Cables pass through the fast hollow shaft of a robot joint inside a thin steel tube that stands still with the arm. This piece holds one end of the tube.

- Datum: a machined boss in the arm, on the joint's axis; z away from the shaft; mm.
- The boss has a 30 bore, 4 deep, and two M3 threads on a 46 circle.
- The tube is 20 outside with a 1 wall. It has raw sawn ends, enters from below, and ends at z 5. A guide carries its far end.
- A 17 mm cable bundle leaves the tube and bends sideways; its underside then runs 13.5 above the boss.
- Screw heads stand round the boss outside a 70 circle.
- The cables flex for years and must not touch a sharp edge.
- Two per robot, 400 a year.

The tube must stand true in a spinning shaft, and its raw edge must never reach the cables. Both are matters of round surfaces on one axis, so I turn the piece from 6061-T6.

A spigot 2.5 mm long centres it in the boss. The tube's seat, 20.1 mm, is cut in the same chucking. It runs from the spigot's end up to z 5, which gives 7.5 mm of length for the glue; a 1 mm wall is too thin to thread.

Above the tube's end the bore narrows to 18 mm, the tube's inside, and so covers the sawn face. It then opens at 45° to 21 mm, where the bundle starts to bend. That alone would not keep the cables off sharp edges: the seat's 0.1 mm of play lets the raw inner edge of the tube stand 0.05 mm proud of the bore on one side, and a burr adds to that. I therefore ask the tube's designer for a 0.3 mm countersink inside this end, which cuts the burr away and sets the edge at least 0.25 mm behind the bore. Both edges of the 18 mm bore and the rim of the mouth, which plain turning would leave sharp, have a 0.2 mm radius. The whole piece stands 7 mm high, under the 13.5 mm that the cables leave. Its flange is 54 mm across and 3 mm thick, well inside the ring of screw heads, and two M3 are enough because the far end is guided.

The part in CadQuery (millimetres):

```python
"""Sleeve flange."""

import cadquery as cq

FIT = 0.03  # comes off the pilots and spigots that enter turned or bored seats
LEAD = 0.5  # lead-in chamfer
CLEAR = {3: 3.4}
SLEEVE_FLANGE = 3
ARM_TUBE, ARM_FLANGE, ARM_SPIGOT = (20, 1, 162), 54, 30  # the steel sleeves of axes 2 and 3: diameter, wall, length; their flange and its spigot

TUBE_R, TUBE_IN, TUBE_TOP = ARM_TUBE[0] / 2, ARM_TUBE[0] / 2 - ARM_TUBE[1], 5


def bell_mouth(floor, length):
    """Covers the tube's end face, and opens toward the cables' bend."""
    return [(TUBE_IN + 1.5, floor + length), (TUBE_IN, floor + length - 1.5), (TUBE_IN, floor)]


CABLE_EDGE = 0.2  # radius on the edges that the cables can touch; the tube still needs a 0.3 countersink inside this end
MOUTH = bell_mouth(TUBE_TOP, 2)
TUBE_FLANGE = [
    ((ARM_SPIGOT - FIT) / 2, -2.5),
    ((ARM_SPIGOT - FIT) / 2, 0),
    (ARM_FLANGE / 2, 0),
    (ARM_FLANGE / 2, SLEEVE_FLANGE),
    (ARM_SPIGOT / 2, SLEEVE_FLANGE),
    (ARM_SPIGOT / 2, TUBE_TOP + 2),
    *MOUTH,
    (TUBE_R + 0.05, TUBE_TOP),
    (TUBE_R + 0.05, -2.5),
]


def make_sleeve_flange():
    largest = cq.selectors.RadiusNthSelector(-1)
    mouth_radii = [r for r, z in MOUTH]
    body = (
        cq.Workplane("XZ")
        .polyline(TUBE_FLANGE)
        .close()
        .revolve(360, (0, 0), (0, 1))
        .edges("%CIRCLE")
        .filter(lambda e: any(abs(e.radius() - r) < 0.001 for r in mouth_radii))
        .fillet(CABLE_EDGE)
    )
    body = body.faces("<Z").edges("%CIRCLE").chamfer(LEAD)
    body = body.faces(">Z").edges(largest).chamfer(LEAD)
    body = body.edges(largest).chamfer(LEAD)

    screw_r = (ARM_FLANGE - 8) / 2
    screws = (
        cq.Workplane("XY")
        .pushPoints([(0, screw_r), (0, -screw_r)])
        .circle(CLEAR[3] / 2)
        .extrude(SLEEVE_FLANGE + 0.6)
    )
    return body.cut(screws)


result = make_sleeve_flange()
```
